One straight conductor carries 15 A at 20 kV DC from a cable plug in air to a clamp in vacuum. Distances are in mm from the vacuum tip.

What it must fit:
- a clamp or push-on contact for Ø2.39 (0.094 in) wire, on at least 7 of straight length before 9.3
- a thin metal collar, bore Ø2.5, from 9.3 to 10.8, which holds it and seals it vacuum-tight
- a ceramic guide, bore Ø2.6, from 13.9 to 63.95, in which it must slide, since the ceramic grows only 7 ppm/K
- the plug's socket, which grips a Ø1.6 contact 5 long with its tip at 71, inside a Ø3.5 bore

The socket pushes with 20 N toward the vacuum. The lead in vacuum is flexible. The whole part is baked at 450 °C, with air round everything beyond the collar. Yearly need: 1,000.

Nickel 200 suits both ends of this conductor. Copper would carry the current better but oxidises in air at 450 °C. Kovar has about five times the resistance.

The clamp's size is a stock wire size, so the length stays as drawn and only the ends are turned. At Ø2.39 the section is 4.49 mm², which gives 3.3 A/mm². The Ø1.6 contact runs at 7.5 A/mm² over 5 mm. Total resistance is about 1.7 mΩ, so 15 A makes 0.38 W.

The vacuum tip has a 1.1 mm radius, nearly a hemisphere. It leads into the clamp and leaves no sharp live edge, and 8.2 mm stays straight before the collar. The contact's tip has a 0.7 mm radius to enter the socket, and a 0.5 mm taper joins it to the full diameter.

The collar joint is brazed, which leaves the nickel soft. A side force of 13 N at the tip gives 13 x 9.3/1.34 = 90 MPa, about its yield, so the lead must stay flexible.

The model, in FreeCAD:

```python
"""Pin."""

import math

import FreeCAD as App
import Part
from FreeCAD import Vector

PIN_D = 2.39
TIP_R = 1.1
PIN_L = 71  # it ends deep in the ceramic, over 35 through air from the grounded metal housing round it
CONTACT_D, CONTACT_L, CONTACT_R, CONTACT_TAPER = 1.6, 5, 0.7, 0.5  # turned down for the socket

root = PIN_L - CONTACT_L
mid = 1 - math.sqrt(0.5)  # from a corner's sides to the middle of its arc, for radius 1

# half of the profile, from the axis at the tip to the axis at the contact's end
tip_start = Vector(PIN_D / 2 - TIP_R, 0, 0)
tip_mid = Vector(PIN_D / 2 - TIP_R * mid, 0, TIP_R * mid)
tip_end = Vector(PIN_D / 2, 0, TIP_R)
taper_start = Vector(PIN_D / 2, 0, root - CONTACT_TAPER)
taper_end = Vector(CONTACT_D / 2, 0, root)
contact_start = Vector(CONTACT_D / 2, 0, PIN_L - CONTACT_R)
contact_mid = Vector(CONTACT_D / 2 - CONTACT_R * mid, 0, PIN_L - CONTACT_R * mid)
contact_end = Vector(CONTACT_D / 2 - CONTACT_R, 0, PIN_L)

half = Part.Wire([
    Part.makeLine(Vector(0, 0, 0), tip_start),
    Part.Arc(tip_start, tip_mid, tip_end).toShape(),
    Part.makeLine(tip_end, taper_start),
    Part.makeLine(taper_start, taper_end),
    Part.makeLine(taper_end, contact_start),
    Part.Arc(contact_start, contact_mid, contact_end).toShape(),
    Part.makeLine(contact_end, Vector(0, 0, PIN_L)),
    Part.makeLine(Vector(0, 0, PIN_L), Vector(0, 0, 0)),
])
pin = Part.Face(half).revolve(Vector(0, 0, 0), Vector(0, 0, 1), 360)

result = pin
Part.show(result)
```
